A fuse link's taut leader holds this lever up. The lever blocks a folding joint. When the link melts, it must swing away, free the joint and jerk the leader out of the tube. Datum: its pivot; X forward, Z up.

- Pivot: 7.94 mm pin across a slot 24 mm wide, roof at Z 9. In the middle of the roof a niche, 14 mm wide, from X −9 to 2 and up to Z 11.5, leaves room for the lever's tail after the swing.
- Tooth to block: lower front edge at X 14.5, Z −1, across the slot; pushes forward with 110 N.
- Leader: up to 6.35 mm thick. It comes down a tube (axis X 52, outside 25.4 mm, lower end Z −3), passes under the lever and rises behind the pivot to a clamp at X −13, Z 18. No edge may cut it.
- A torsion spring, 14 mm across, on the pin drives the lever down with 0.44 N·m and must not rub on the leader.
- The link may feel 45 N at most.
- Swing: 90°, then a firm stop.
- Outdoors; 100,000 a year.

Two thin cheeks and a web, in one thickness, make a stamped and folded part. Stainless 304, 1.21 mm thick, stays free on its pin outdoors. Over the cheeks it measures 23.4 mm, 0.3 mm clear of the slot each side.

Each cheek has a catch in front of the tooth. Its face slopes 23°, so that the tooth's push helps it off against friction.

The web's underside is the leader's saddle, of 10.5 mm radius at both ends. The nose bends round a centre at X 30.5, which gives the leader a lever of 30.5 × sin 38° = 19 mm: the spring alone loads the link with 23 N. Greased, the slope brings this to about 40 N, still to be tested.

The nose ends in a curl, so no cut edge meets the leader. The tail wraps round the pivot and keeps the leader off the spring. Two lips, 7 mm apart, guide leaders up to 6.35 mm.

The heel ends at X −9. After 90° it meets the roof at Z 9.

The model, in OpenSCAD:

```openscad
// Flipper. Two cheeks on the pivot, joined by a web that rides on the leader and guides it between two lips.

$fn = 96;
eps = 0.01;

FLIPPER_HOLE = 8.2;
TOOTH_X = 14.5;
TOOTH_Z = -1;
CATCH_Z = [-2, 3.5];
CATCH_SLOPE = 23;  // the slope offsets the tooth's friction
SLOT_Z = 9;
FLIPPER_T = 1.21;
FLIPPER_R = 1.3;
FLIPPER_Y = 11.7;
FLIPPER_TIP = 27;
EAR_R = 7;
SADDLE_R = 10.5;
SADDLE_W = 12;
SADDLE_FLAT = 1.3;
NOSE_X = 30.5;
NOSE_WRAP = 38;
NOSE_CURL = 100;
REAR_WRAP = 80;
LANCE_W = 1.6;  // two slots part the tail from the heel
LANCE_X = 1;
CHANNEL_X = 16;  // two lips guide IEEE C37.42 leaders, 6.35 across at most to 100 A
CHANNEL_L = 14;
CHANNEL_W = 7;
CHANNEL_H = 2.5;
FLIPPER_WEB = FLIPPER_T - SADDLE_R;
HEEL_X = -SLOT_Z;  // after its quarter turn, the flipper's heel stops on the slot's roof
CATCH_ROOT = TOOTH_X + (CATCH_Z[0] - TOOTH_Z) * tan(CATCH_SLOPE);
CATCH_TIP = TOOTH_X + (CATCH_Z[1] - TOOTH_Z) * tan(CATCH_SLOPE);
BEND_Z = FLIPPER_WEB + FLIPPER_R;
FLIPPER_SIDE = [
    [HEEL_X, BEND_Z, 0], [HEEL_X, -4, 1.5], [-4.5, EAR_R, 6], [EAR_R, EAR_R, 6],
    [EAR_R + 0.5, CATCH_Z[0], 1.5], [CATCH_ROOT, CATCH_Z[0], 0.8],
    [CATCH_TIP, CATCH_Z[1], 0.8], [FLIPPER_TIP - 5, CATCH_Z[1], 2],
    [FLIPPER_TIP, -0.7, 1.5], [FLIPPER_TIP, BEND_Z, 0]
];

// Unit vectors along a heading and to its right.
function along(h) = [cos(h), sin(h)];
function right(h) = [sin(h), -cos(h)];

// Points of an arc between two headings; a negative radius turns clockwise.
function arc(centre, r, from, to) =
    let (n = ceil(abs(to - from) * $fn / 360))
    [for (i = [0:n]) centre + r * right(from + (to - from) * i / n)];

function rounded(before, corner, after, radius) =
    let (
        a = corner - before,
        b = after - corner,
        h = atan2(a[1], a[0]),
        turn = atan2(cross(a, b), a * b),
        r = sign(turn) * radius
    )
    radius == 0 ? [corner]
                : arc(corner - r * tan(turn / 2) * along(h) - r * right(h), r, h, h + turn);

// A face through corners [x, y, radius].
module outline(corners) {
    n = len(corners);
    xy = [for (c = corners) [c[0], c[1]]];
    polygon([
        for (i = [0:n - 1])
            each rounded(xy[(i + n - 1) % n], xy[i], xy[(i + 1) % n], corners[i][2])
    ]);
}

module cheeks() {
    for (y = [FLIPPER_T - FLIPPER_Y, FLIPPER_Y])
        translate([0, y, 0])
            rotate([90, 0, 0])
                linear_extrude(FLIPPER_T)
                    difference() {
                        outline(FLIPPER_SIDE);
                        circle(d = FLIPPER_HOLE);
                    }
}

// The web, bent up at both sides into the cheeks.
module web() {
    inside = FLIPPER_Y - FLIPPER_T;
    top = BEND_Z + 0.5;
    translate([HEEL_X, 0, 0])
        rotate([90, 0, 90])
            linear_extrude(FLIPPER_TIP - HEEL_X)
                outline([
                    [-FLIPPER_Y, top, 0],
                    [-FLIPPER_Y, -SADDLE_R, FLIPPER_R + FLIPPER_T],
                    [FLIPPER_Y, -SADDLE_R, FLIPPER_R + FLIPPER_T],
                    [FLIPPER_Y, top, 0],
                    [inside, top, 0],
                    [inside, FLIPPER_WEB, FLIPPER_R],
                    [-inside, FLIPPER_WEB, FLIPPER_R],
                    [-inside, top, 0]
                ]);
}

// The opening in the web around the tail.
module lance() {
    w = SADDLE_W + LANCE_W;
    translate([0, 0, -SADDLE_R - eps])
        linear_extrude(FLIPPER_T + 2 * eps) {
            translate([HEEL_X - eps, -w / 2])
                square([eps - HEEL_X, w]);
            for (y = [-w / 2, w / 2])
                hull()
                    for (x = [HEEL_X - eps, LANCE_X])
                        translate([x, y])
                            circle(d = LANCE_W);
        }
}

// One face of the saddle strip, at depth d from its underside.
function saddle_face(d) =
    let (
        r = SADDLE_R - d,
        curl_r = FLIPPER_R + FLIPPER_T - d,
        end = NOSE_WRAP + NOSE_CURL,
        curl = [NOSE_X, 0] + (SADDLE_R - FLIPPER_R - FLIPPER_T) * right(NOSE_WRAP)
               + SADDLE_FLAT * along(NOSE_WRAP)
    )
    concat(
        [r * right(-REAR_WRAP) - SADDLE_FLAT * along(-REAR_WRAP)],
        arc([0, 0], r, -REAR_WRAP, 0),
        arc([NOSE_X, 0], r, 0, NOSE_WRAP),
        arc(curl, curl_r, NOSE_WRAP, end),
        [curl + curl_r * right(end) + SADDLE_FLAT * along(end)]
    );

// The strip that the leader lies on. Its tail is curved about the pivot.
module saddle() {
    under = saddle_face(0);
    over = saddle_face(FLIPPER_T);
    rotate([90, 0, 0])
        linear_extrude(SADDLE_W, center = true)
            polygon(concat(under, [for (i = [len(over) - 1:-1:0]) over[i]]));
}

module channel_windows() {
    for (m = [0, 1])
        mirror([0, m, 0])
            translate([CHANNEL_X - CHANNEL_L / 2, CHANNEL_W / 2 + FLIPPER_T, -SADDLE_R - eps])
                cube([CHANNEL_L, CHANNEL_H, FLIPPER_T + 2 * eps]);
}

module channel_lips() {
    for (m = [0, 1])
        mirror([0, m, 0])
            translate([CHANNEL_X - CHANNEL_L / 2, CHANNEL_W / 2, -SADDLE_R - CHANNEL_H])
                cube([CHANNEL_L, FLIPPER_T, CHANNEL_H + FLIPPER_T / 2]);
}

module flipper() {
    cheeks();
    difference() {
        union() {
            difference() {
                web();
                lance();
            }
            saddle();
        }
        channel_windows();
    }
    channel_lips();
}

flipper();
```
